Design the right front arm of a folding drone; 100,000 a year, used outdoors. Datum: the hinge axis, and the plane of the cover that closes the arm from below.

- Rotor axis 111 mm out. The motor sits 9.5 mm up, on three M2 screws on a 12 mm circle. It lifts 3.6 N and twists with 0.05 N·m.
- Hinge, from below: a fixed 7.8 mm rim from 0.5 to 2.5 mm up; a 7.55 mm sliding cam with two opposite keys, 2.4 wide, reaching 5.2 and 4.45 mm, which must turn with the arm; a 7 mm spring whose top is at 16 mm; a 4.4 mm pin, its head's washer at 17.4 mm.
- The body's stops meet the root's flanks, 5.5 mm to each side of its centreline; the folded one does so 15 mm out from the axis. As the arm swings, the body's wall passes over the root 15.8 mm up, between 7 and 20 mm from the axis.
- Inside: a 52 x 11.4 x 1 mm circuit board and its wires, which leave through the leading flank near the hinge.
- A lens closes the outer end, 43° to each side and 6.8 mm up. Behind it an 11 x 5.5 x 0.8 mm light board stands across the arm, its back 7.5 mm beyond the rotor axis. Cover and leg are screwed on from below with 1.7 mm thread-forming screws, whose cups reach 1.6 mm up: the cover's at 24 and 82 mm from the hinge, the leg's two at 7.4 mm from the rotor axis, 120° to each side of the arm's heading.

Thrust bends the arm by 3.6 x 91 ≈ 330 N·mm at 20 mm from the hinge. The channel there is 11 mm wide and 15.5 high, and with 1.4 mm walls has some 1,300 mm⁴, so the stress is only about 2.3 N/mm². Stiffness and knocks matter more, hence nylon with 30 % glass.

The channel is open below. One mould core then forms the room for board and wires, the hinge bore and the screw bosses, with no slide.

The root rises as a 10.2 mm neck with a 1.4 mm roof: the spring pushes on its underside, and it turns on the pin. The bore runs on the fixed rim with 0.1 mm of play, and two keyways turn the sliding cam. A web and a bulkhead stiffen the root where the stops press.

Slotted ribs at 33 and 73 mm hold the board on edge. The beam widens into a 24 mm pod with the motor's seat, and a raised rim frames the lens window.

The part in build123d (millimetres):

```python
"""Front arm right. The origin lies on the hinge axis, 43.5 mm below the plane of the cover, which is called strip here."""

import functools
import math
from build123d import *

WALL = 1.4
DRAFT = 1.0
SLIGHT = 0.6  # draft of the flanks, ribs and bosses
SHUT = 3  # where mould steel shuts on steel
RIB = 1.0
CORNER_R = WALL / 2
ROOT_R = WALL / 4
SWING = 115
FRONT = (49, 31.5, 60.5, 111, SWING)
REAR = (-50, 28.3, 118, 113.5, -SWING)
FRONT_POD_Z, REAR_POD_Z = 53, 19  # rim of the motor pods
COVER_SCREW = (1.7, 5, 3.2, 1.4)
MOTOR_SCREW = (2, 4, 4, 1.6)
CUP_H = 1.6  # a screw head sinks this far into strips and covers
CAM_D = 7.8
CAM_BODY = (2, 1.6)
CAM_RISE = 1.9
CAM_SEATED = 0.3
CAM_KEY = (2.4, 3)
KEYWAY = (5.8, 4.55)
KEY_R, NECK_R = 0.3, 0.2  # in the corners of the keyways and of the spring's seat; at the root of the neck
PIN_D = 4.4
NECK_D, NECK_ROOF, HINGE_FIT = 10.2, (15.5, 16.9), 0.1  # the root's neck inside the body, the two faces of its roof, and the play of both bearings
JOURNAL_H = 0.5
SHIM_T = 0.25
RUN = 0.2
STOP_U = 15
SLIDER_Z = CAM_BODY[0] + CAM_SEATED + CAM_RISE
HEAD_Z = NECK_ROOF[1] + SHIM_T
ESC_BOARD = (27, 79, 5.7, 0.2, 1.0)  # along the arm, standing on edge this far above its strip
ARM_W, POD_D, POD_BLEND = 11, 24, 9
FRONT_ARM = (43.5, 59, 62.5, 59, 20)
REAR_ARM = (10.4, 25.3, 28.5, 24.5, 17.9)
TONGUE_Z = 13.7  # underside of the rear arm's root
RIDGE_END, RIDGE_RAMP = 20, 6.5  # the ridge ends this far before the rotor, and runs down over this length
STRIP_SCREWS, ESC_RIBS = (24, 82), (33, 73)  # along the arm
POD_SCREWS = (7.4, 120)  # radius and angle from the arm's heading
LENS_ANGLE = 43
LENS_TOP = 50.3
BEZEL_W, BEZEL_PROUD = 1.3, 0.6  # rim round the front lens
LIGHT_RIB = (4.8, 7.4, 1.3)
REAR_LIGHT_Z = 13.6
WIRE_WAY = (7.2, 11.6, 7.8)  # notch in the arm's outer wall: along the arm, and its height
CLAMP, CLAMP_U = (4, 8, 3), 15.2  # foam that presses the wires to the outer wall: long, high, thick
MOTOR_PCD = 12


def lean(height, draft=DRAFT):
    return abs(height) * math.tan(math.radians(draft))


def polar(r, angle, about=(0, 0)):
    return (about[0] + r * math.cos(math.radians(angle)), about[1] + r * math.sin(math.radians(angle)))


def outline(corners, inset=0, plane=Plane.XY, fall=0):
    """A closed wire through corners (x, y) or (x, y, radius), moved inward by inset; it falls by an angle toward +y."""
    points = [Vector(*c[:2]) for c in corners]
    hand = math.copysign(1, sum(a.cross(b).Z for a, b in zip(points, points[1:] + points[:1])))
    runs = []
    for k, corner in enumerate(corners):
        a, b = (points[k] - points[k - 1]).normalized(), (points[(k + 1) % len(points)] - points[k]).normalized()
        turn = math.atan2(a.cross(b).Z, a.dot(b))
        point = points[k] + Vector(0, 0, hand).cross(a + b) * (inset / (1 + a.dot(b)))
        if len(corner) > 2:
            r = max(corner[2] - inset * hand * math.copysign(1, turn), 0.25)
            reach, bulge = r * abs(math.tan(turn / 2)), r / math.cos(turn / 2) - r
            runs.append([point - a * reach, point + (b - a).normalized() * bulge, point + b * reach])
        else:
            runs.append([point])
    runs = [[plane.from_local_coords((p.X, p.Y, -p.Y * lean(1, fall))) for p in run] for run in runs]
    edges = []
    for run, after in zip(runs, runs[1:] + runs[:1]):
        edges += [Edge.make_three_point_arc(*run)] if len(run) > 1 else []
        edges += [Edge.make_line(run[-1], after[0])] if (run[-1] - after[0]).length > 1e-5 else []
    return Wire(edges)


def faceted(wires):
    """A ruled loft through wires of as many edges, with plane faces wherever two lines lie in one plane."""
    faces = [Face(wires[0]), Face(wires[-1])]
    for first, second in zip(wires, wires[1:]):
        for a, b in zip(first.edges(), second.edges()):
            corners = [a @ 0, a @ 1, b @ 1, b @ 0]
            flat = a.geom_type == b.geom_type == GeomType.LINE and abs((a % 0).cross(corners[3] - corners[0]).normalized().dot(corners[2] - corners[0])) < 1e-7
            faces.append(Face(Wire.make_polygon(corners)) if flat else Face.make_surface_from_curves(a, b))
    return Solid(Shell(faces))


def prism(corners, start, end, draft=0, inset=0, plane=Plane.XY):
    """The outline drawn out from start to end; its walls lean in by the draft on the way."""
    first = outline(corners, inset, plane.offset(start))
    if not draft:
        return Solid.extrude(Face(first), plane.z_dir * (end - start))
    return faceted([first, outline(corners, inset + lean(end - start, draft), plane.offset(end))])


SIDE = Plane((0, 0, 0), x_dir=(1, 0, 0), z_dir=(0, -1, 0))  # outlines in (x, z), drawn toward -y


def across(corners, y0=-60, y1=60, inset=0, draft=0):
    """An outline in (x, z) drawn out from y0 to y1."""
    return prism(corners, -y0, -y1, draft, inset, SIDE)


def along(corners, x0, x1, inset=0, draft=0):
    """An outline in (y, z) drawn out from x0 to x1."""
    return prism(corners, x0, x1, draft, inset, Plane.YZ)


def rect(x0, x1, y0, y1, r=None):
    return [(x, y, r) if r else (x, y) for x, y in ((x0, y0), (x1, y0), (x1, y1), (x0, y1))]


def centred(x, y, length, width, r=None):
    return rect(x - length / 2, x + length / 2, y - width / 2, y + width / 2, r)


def block(x0, x1, y0, y1, z0, z1, draft=0):
    return prism(rect(x0, x1, y0, y1), z0, z1, draft)


def post(at, d, start, end, draft=0, plane=Plane.XY):
    """A round boss or hole, d across at start, that narrows by the draft toward end."""
    base = Plane(plane.from_local_coords((at[0], at[1], start)), x_dir=plane.x_dir, z_dir=plane.z_dir * math.copysign(1, end - start))
    if not draft:
        return Solid.make_cylinder(d / 2, abs(end - start), base)
    return Solid.make_cone(d / 2, d / 2 - lean(end - start, draft), abs(end - start), base)


def turned(profile):
    """A profile in (r, z) revolved about z."""
    return Solid.revolve(Face(outline(profile, plane=SIDE)), 360, Axis.Z)


def cut(*shapes):
    add(list(shapes), mode=Mode.SUBTRACT)


def boss(at, d, root, end):
    """A drafted boss that is d across at its free end."""
    return post(at, d + 2 * lean(end - root, SLIGHT), root, end, SLIGHT)


def pilot(at, screw, mouth, way, grip):
    """The cored hole of a thread-forming screw that enters by grip."""
    return post(at, 0.8 * screw[0], mouth - 0.1 * way, mouth + way * (grip + 0.5), SLIGHT)


def rib(a, b, root, end, thick=RIB):
    """A drafted rib from a to b that is thick at its free end."""
    side = Vector(a[1] - b[1], b[0] - a[0]).normalized() * (thick / 2)
    return prism([(p[0] + k * side.X, p[1] + k * side.Y) for p, k in ((a, 1), (b, 1), (b, -1), (a, -1))], end, root, -SLIGHT)


def creases(shape, hollow=True):
    """The edges at which two faces meet in a sharp inside corner; if not hollow, in a sharp ridge."""
    met, found = {}, ShapeList()
    for face in shape.faces():
        for edge in face.edges():
            if edge in met and edge.length > 0.01:
                a, b = (side.normal_at(edge @ 0.5) for side in (face, met[edge]))
                if a.get_angle(b) > 40 and (a.cross(b).dot(edge % 0.5) < 0) == hollow:
                    found.append(edge)
            met[edge] = face
    return found


def arm_sizes(front):
    """Fold, heights, pod's rim, and the side (+1 or -1) of a left arm that faces the body when folded."""
    return (FRONT, FRONT_ARM, FRONT_POD_Z, 1) if front else (REAR, REAR_ARM, REAR_POD_Z, -1)


def arm_plan(length, z, inset, root=None):
    """Round root, straight beam and a blend into the pod."""
    w, r, blend = ARM_W / 2 - inset, POD_D / 2 - inset, POD_BLEND + inset
    hub, centre = Vector(length, 0, z), Vector(length - math.sqrt((r + blend) ** 2 - (w + blend) ** 2), w + blend, z)
    a, b, c = Vector(root or 0, w, z), Vector(centre.X, w, z), hub + (centre - hub).normalized() * r
    m = centre + ((b + c) / 2 - centre).normalized() * blend
    flip = lambda p: Vector(p.X, -p.Y, p.Z)
    end = Edge.make_line(flip(a), a) if root else Edge.make_three_point_arc(flip(a), (-w, 0, z), a)
    return Wire([Edge.make_line(a, b), Edge.make_three_point_arc(b, m, c), Edge.make_three_point_arc(c, hub + Vector(r, 0), flip(c)), Edge.make_three_point_arc(flip(c), flip(m), flip(b)), Edge.make_line(flip(b), flip(a)), end])


def under_tongue():
    low, *_, ridge = REAR_ARM
    return across([(-30, TONGUE_Z), (ridge - 0.5, TONGUE_Z), (ridge + 1, low - 2), (-30, low - 2)])


@functools.cache
def arm_body(front, inset=0):
    (*_, length, _), (low, outer, inner, root, ridge), pod, side = arm_sizes(front)
    start = low - bool(inset)
    beam = Solid.make_loft([arm_plan(length, z, inset + (z - low) * lean(1, SLIGHT)) for z in (start, inner + 1)], ruled=True)
    slope = (inner - outer) / ARM_W
    crest = along([(-side * 15, (inner + outer) / 2 - 15 * slope), (side * 15, (inner + outer) / 2 + 15 * slope), (side * 15, 90), (-side * 15, 90)], ridge - 0.5, length, -inset)
    foot = length - RIDGE_END + RIDGE_RAMP
    over_pod = across([(length - RIDGE_END - 0.3 * RIDGE_RAMP, inner + 0.3 * (inner - pod)), (foot, pod, 3), (length + 20, pod), (length + 20, 90)], inset=-inset)
    over_root = across([(-10, root), (ridge, root), (ridge + (6 if front else 0.6), root + 6), (-10, root + 6)], inset=-inset)
    beam -= [crest - block(0, length, -20, 20, 0, root - inset) if front else crest, over_pod, over_root]
    return beam if front else beam - under_tongue()


def journal_z(front):
    return (FRONT_ARM[0] if front else TONGUE_Z) + JOURNAL_H


def pod_screws(length):
    return [polar(POD_SCREWS[0], way * POD_SCREWS[1], (length, 0)) for way in (1, -1)]


def motor_screws(length):
    return [polar(MOTOR_PCD / 2, a, (length, 0)) for a in (60, 180, 300)]


def lens_window(grow=0):
    """Wedge that holds the front lens."""
    half, low = POD_D / 2 * math.sin(math.radians(LENS_ANGLE)) + grow, FRONT_ARM[0]
    wide = half + lean(LENS_TOP - low + 3, SHUT)
    return along([(-wide, low - 3), (wide, low - 3), (half, LENS_TOP + grow, 1.5), (-half, LENS_TOP + grow, 1.5)], FRONT[3] + 3, FRONT[3] + 20)


def bezel(seam, end, edge):
    """The raised rim round the front lens, from the pod's seam to its chamfered end."""
    r, way = POD_D / 2, math.copysign(1, end - seam)
    rim = turned([(r - 1, seam), (r + BEZEL_PROUD, seam), (r + BEZEL_PROUD - lean(end - seam), end - way * edge), (r - 0.4, end), (r - 1, end)])
    return Pos(FRONT[3], 0) * rim & lens_window(BEZEL_W)


def wire_notch(front):
    base, side = journal_z(front) - JOURNAL_H, arm_sizes(front)[3]
    return prism(rect(*WIRE_WAY[:2], -side * 4, -side * 8), base + WIRE_WAY[2], base - 1, -SHUT)


@functools.cache
def left_arm(front):
    (*_, length, _), (low, outer, inner, root, _), pod, side = arm_sizes(front)
    base, seat, inside = journal_z(front) - JOURNAL_H, pod - WALL, arm_body(front, WALL / 2)
    with BuildPart() as arm:
        add(arm_body(front))
        cut(arm_body(front, WALL) - prism(rect(-10, KEYWAY[0] + 1.1, -10, 10), root, 0, DRAFT))
        fillet(creases(arm.part), CORNER_R)
        # a web and a bulkhead box in the root, where the stops press; the wires pass along the outer wall
        web = -side * (ARM_W / 2 - WALL - CLAMP[2] - 0.15 - RIB / 2)
        bulkhead = rib((STOP_U, -6 if front else web), (STOP_U, side * 6), root, base + 0.5) - prism(rect(STOP_U - 2, STOP_U + 2, web, -side * 8), base + CLAMP[1] + 1, base - 1)
        add((rib((KEYWAY[0] + 0.6, web), (CLAMP_U + CLAMP[0] / 2, web), root, base + 0.5) + bulkhead) & inside)
        # bosses of the strip and of leg or lens, and ribs for the speed controller and the light board
        edge, (u0, u1, half) = low + ESC_BOARD[3] + 2 * ESC_BOARD[2], LIGHT_RIB
        add([boss((u, 0), 3.4, inner, low + CUP_H) & inside for u in STRIP_SCREWS])
        add([boss(at, 3.6, seat + 0.3, low + CUP_H) for at in pod_screws(length)])
        add([rib((u, -6), (u, 6), inner, edge - 1.2) & inside for u in ESC_RIBS])
        add(prism(rect(length + u0, length + u1, -half, half), low + 1.5 if front else REAR_LIGHT_Z, seat + 0.3, -SLIGHT))
        fillet(creases(arm.part), ROOT_R)
        cut(*[pilot(at, COVER_SCREW, low + CUP_H, 1, 3.7) for at in [*[(u, 0) for u in STRIP_SCREWS], *pod_screws(length)]])
        cut(*[block(u - 2, u + 2, -0.6, 0.6, low, edge + 0.1) for u in ESC_RIBS])
        # neck and bore of the hinge cartridge, the sliding cam's keyways and the wires' way out
        journal, key = journal_z(front), (CAM_KEY[0] + RUN) / 2
        add(post((0, 0), NECK_D, root - 1, journal + NECK_ROOF[1], SLIGHT))
        fillet(creases(arm.part).filter_by(GeomType.CIRCLE).sort_by(SortBy.LENGTH)[-1], NECK_R)
        bore = post((0, 0), CAM_D + HINGE_FIT + 2 * lean(2, SLIGHT), journal - 2, journal + NECK_ROOF[0], SLIGHT)
        cut(bore.fillet(KEY_R, bore.edges().sort_by(Axis.Z)[-1:]), post((0, 0), PIN_D + HINGE_FIT, journal, journal + HEAD_Z))
        cut(prism(rect(-KEYWAY[1], KEYWAY[0], -key, key, KEY_R), journal + SLIDER_Z + CAM_BODY[1] + CAM_RISE + RUN, base - 1, -SLIGHT, 0.04))
        cut(wire_notch(front))
        # motor seat
        cut(post((length, 0), 6.5, seat - 1, pod + 1), *[post(at, MOTOR_SCREW[0] + 0.25, seat - 1, pod + 1) for at in motor_screws(length)])
        cut(prism(centred(length - 9.6, 0, 1.7, 5, 0.7), seat - 1, pod + 1))
        if front:
            add(bezel(low, LENS_TOP + BEZEL_W, BEZEL_PROUD))
            cut(lens_window(0.1) - post((length, 0), 2 * u1 + 2, 0, 90))
    return arm.part


result = mirror(left_arm(True), Plane.XZ)
```
